Each of two drive shafts in a gantry loader carries a pinion on one end and a reducer's hollow shaft on the other, and this part keeps each hub from sliding off. The shafts are 35 mm in diameter, end 1 mm inside the hubs and have an M10 thread in each end. The keyway in the hub reaches 20.8 mm from the axis, and the smaller hub is 50 mm across. Spur teeth cause no end thrust; an M10 screw, with a head 16 mm across and 10 mm high, clamps with 2 kN. At one pinion a fixed wall lies 18 mm beyond the hub's face. With 60 loaders a year, 240 are needed.

The outer diameter must pass the keyway's top, 41.6 mm across, and stay within the 50 mm hub. I take 45 mm, which still rests on solid metal beyond the keyway.

The wall limits the thickness. The screw head takes 10 of the 18 mm, so a 5 mm washer leaves 3 mm of air. The washer spans the bore, because the shaft ends 1 mm short, and so bends. As a ring loaded near its hole it sees about 1.7 x 2,000 / 5² = 136 MPa, which S235 stands. A much tighter screw would dish it onto the shaft's end, so the screw is secured with threadlocker and not by force.

It is cut by laser with an 11 mm hole; no turning is needed.

CAD program (CadQuery, mm):

```python
"""End washer."""

import cadquery as cq

CLEAR = {4: 4.5, 5: 5.5, 6: 6.6, 8: 9, 10: 11, 12: 13.5, 16: 17.5}
WASHER_D = 45
WASHER_T = 5


def make_end_washer():
    return (
        cq.Workplane("XY")
        .circle(WASHER_D / 2)
        .circle(CLEAR[10] / 2)
        .extrude(WASHER_T)
    )


result = make_end_washer()
```
